Please design the loose half of a hand-operated slide clamp for a thumb rest. We make 5 devices a year, each with one clamp, for indoor use.

Take the frame's vertical seam as y 0, with y outward, and its underside as z 0, with z up. The frame has an overhang at z 9.6. An M3 bolt at z 5.9, x 23 from the jaw's front end, pulls inward with 333 N through a 7 mm washer.

The sliding dovetail is centred on the seam. Its neck is 3 mm wide, its flanks lean 25°, and it rises 2.2 mm. A fin on it, 3.6 mm long, stands 0.3 to 1.9 mm outside the seam and rises 5 mm. At the reference setting it begins at x 36. The jaw must stop it after 9 mm forward and 3 mm back.

The thumb's 20 N side push, up to 83 mm ahead of the bolt, also tries to pry the clamp open.

The jaw has to turn one bolt's pull into grip on the dovetail. It bears on the frame with a heel at the top, whose flat face is 1.1 mm high, and on the dovetail's flank with a hook at the bottom. Between them it stands 0.5 mm clear of the frame, so the force goes only to those two places.

The bolt lies 2.55 mm below the middle of the heel's face and about 4.7 mm above the hook's. The hook therefore gets 333 × 2.55 / 7.25 = 117 N.

Resin printing suits the number and the undercut shape. The jaw is printed with the dovetail's flank upward, so that no support marks it. It is 5.9 mm thick round the bolt, and the hook's root has a 0.5 mm radius, because prying by the thumb loads it there.

A pocket 15.6 mm long takes the 3.6 mm fin, which leaves 12 mm of travel: 9 mm forward and 3 mm back.

The model, in FreeCAD:

```python
"""Clamp jaw. Its heel bears on the frame, and its hook draws the dovetail up against the frame.

Drawn from the frame's own origin, with y inward: the jaw's front end lies at x -1, the seam at y -20.6, and the frame's underside at z -24.5.
"""

import math
import FreeCAD as App
import Part
from FreeCAD import Vector

PRINT_GAP = 0.2
LEDGE_X, LEDGE_Y, LEDGE_Z, LEDGE_R = (-1, 48), (-27, -16), (-24.5, -15), 1.2
LEDGE_CUTS = (4.5, 7)
BLOCK_X = (-7.7, 38.6)
RIB_Y = -20.6
RIB_NECK = 3
RIB_H = 2.2
RIB_FLANK = 25
FIN_X, FIN_W, FIN_H, FIN_R, FIN_GAP = (35, BLOCK_X[1]), 1.6, 5, 0.4, 0.3
JAW_HEEL, JAW_RELIEF, JAW_TAPER_X = 1.6, 0.5, (8, 19)
HOOK_R, HOOK_RELIEF = 0.5, 0.7
SIZE_RANGE = (-9, 3)  # from the drawn setting
CLAMP = (22, -18.6)
WASHER_BORE = 3.2


def outline(corners):
    """A polygon from (point, corner radius)."""
    bends = []
    for i, (p, r) in enumerate(corners):
        if not r:
            bends.append((p, None, p))
            continue
        a = (corners[i - 1][0] - p).normalize()
        b = (corners[(i + 1) % len(corners)][0] - p).normalize()
        half = a.getAngle(b) / 2
        reach = r / math.tan(half)
        middle = p + (a + b).normalize() * (r / math.sin(half) - r)
        bends.append((p + a * reach, middle, p + b * reach))
    edges = []
    for i, (start, middle, end) in enumerate(bends):
        edges.append(Part.LineSegment(bends[i - 1][2], start).toShape())
        if middle:
            edges.append(Part.Arc(start, middle, end).toShape())
    return Part.Face(Part.Wire(edges))


def slab(corners, y0, y1):
    """Extrudes a side view from y0 to y1."""
    return outline([(Vector(x, y0, z), r) for x, z, r in corners]).extrude(Vector(0, y1 - y0, 0))


def flank(way, top):
    """One side of the dovetail in (y, z), from its neck to this height over it."""
    return [(RIB_Y + way * (RIB_NECK / 2 + h * math.tan(math.radians(RIB_FLANK))), LEDGE_Z[0] + h, 0) for h in (0, top)]


def along_x(corners, x0, x1):
    """Extrudes an end view from x0 to x1."""
    return outline([(Vector(x0, y, z), r) for y, z, r in corners]).extrude(Vector(x1 - x0, 0, 0))


def ledge_side():
    (x0, x1), (z0, z1) = LEDGE_X, LEDGE_Z
    return [(x0, z0, 0), (x1 - LEDGE_CUTS[1], z0, 0), (x1, z1, 0), (x0 + LEDGE_CUTS[0], z1, 0)]


(y0, y1), (z0, z1), heel, back, thin = LEDGE_Y, LEDGE_Z, RIB_Y, RIB_Y - JAW_RELIEF, RIB_Y - FIN_W - 2 * FIN_GAP
hook, top, over_rib, under_heel = flank(-1, PRINT_GAP)[1], flank(-1, RIB_H + HOOK_RELIEF)[1], z0 + RIB_H, z1 - JAW_HEEL

jaw = slab(ledge_side(), y0, y1)
jaw = jaw.makeFillet(LEDGE_R, [e for e in jaw.Edges if e.CenterOfMass.y < y1 - 1 and e.CenterOfMass.z > z0 + 0.1])
jaw = jaw.common(along_x([(y0 - 1, hook[1], 0), hook, (*top[:2], HOOK_R), (back, top[1], 0), (back, under_heel - JAW_RELIEF, 1), (heel, under_heel, 0),
                          (heel, z1 - 0.5, 0), (heel - 1.5, z1 + 1, 0), (y0 - 1, z1 + 1, 0)], *LEDGE_X))
jaw = jaw.cut(Part.makeCylinder(WASHER_BORE / 2, heel - y0, Vector(CLAMP[0], y0, CLAMP[1]), Vector(0, 1, 0)))

# The thin nose, and the pocket for the fin's travel
nose = [(LEDGE_X[0], thin, 0), (JAW_TAPER_X[0], thin, 0), (JAW_TAPER_X[1], heel, 0), (LEDGE_X[0], heel, 0)]
front, rear, r = FIN_X[0] + SIZE_RANGE[0], FIN_X[1] + SIZE_RANGE[1], FIN_R + FIN_GAP
pocket = [(front, heel, 0), (front, thin, r), (rear, thin, r), (rear, heel, 0)]
for plan, roof in ((nose, under_heel), (pocket, z0 + FIN_H + FIN_GAP)):
    face = outline([(Vector(x, y, over_rib), radius) for x, y, radius in plan])
    jaw = jaw.cut(face.extrude(Vector(0, 0, roof - over_rib)))

result = jaw.removeSplitter()
Part.show(result)
```
